This conductor collects 300 A of welding current, at 60% duty, from two brush holders and passes it to a cable lug with an M10 bolt. Dimensions run along it from its first support screw. Two insulators, 30 mm across, hold it by M8 screws at 0 and 32 mm. Holders may be fitted at any two of 64, 100 and 136 mm, each by two M6 screws 9 mm either side of the centreline. The lug needs free space beyond the last holder. An earthed cylinder of 130 mm diameter lies square to the conductor, its axis 60 mm before the datum and 52 mm below the conductor's underside; it ends 25 mm short of the centreline, with a 1 mm chamfer. Keep 15 mm of air to it. A year's production takes 80.

Copper flat, 40 x 9.53 mm, carries the current with little heating. The narrowest place is across a pair of holder holes: (40 - 2 x 6.6) x 9.53 = 255 mm², or 1.2 A/mm² at 300 A. The width also covers the insulators.

The bar is 230 mm long. It starts 12 mm before the first support screw and ends 16 mm past the lug's 11 mm hole, which sits at 202 mm, well clear of the last holder. All three holder positions are drilled, so one bar serves either arrangement.

The corner nearest the earthed cylinder is the critical one. Left square, it would come within about 8 mm. Clipping it by 12 mm restores the 15 mm and takes nothing from the current's path, since the holders lie beyond the insulators.

The outline is laser-cut and the holes are drilled in a jig. The copper stays bare for contact.

The model, in CadQuery:

```python
"""Return bar; a branch of the welder's return lead is bolted to its free end.

It runs along x. The first support screw, the brief's datum, is at x = 60, y = 140; the underside is at z = 0, and the earthed cylinder lies toward -y.
"""

import cadquery as cq

CLEAR = {4: 4.5, 6: 6.6, 8: 9, 10: 11, 12: 13.5, 16: 17.5}
BAR_W = 40
BAR_T = 9.53
BAR_FROM = 48
BAR_TO = 278
BAR_Y = 140
LEAD_HOLE_X = BAR_TO - 16
BAR_CORNER = 12                     # clipped, to keep 15 of air to the earthed cylinder
INSULATOR_X = (60, 92)
HOLDER_X = (124, 160, 196)          # three places on the bar, of which two are used
HOLDER_SCREWS = (BAR_Y - 9, BAR_Y + 9)
HOLDER_HOLES = [(x, y) for x in HOLDER_X for y in HOLDER_SCREWS]

bar = (
    cq.Workplane("XY", origin=(BAR_FROM, BAR_Y - BAR_W / 2, 0))
    .box(BAR_TO - BAR_FROM, BAR_W, BAR_T, centered=False)
    .edges("|Z and <X and <Y")
    .chamfer(BAR_CORNER)
    .edges("|Z")
    .fillet(2)
    .faces(">Z")
    .workplane(origin=(0, 0, 0))
    .pushPoints([(LEAD_HOLE_X, BAR_Y)])
    .hole(CLEAR[10])
    .pushPoints([(x, BAR_Y) for x in INSULATOR_X])
    .hole(CLEAR[8])
    .pushPoints(HOLDER_HOLES)
    .hole(CLEAR[6])
)

result = bar
```
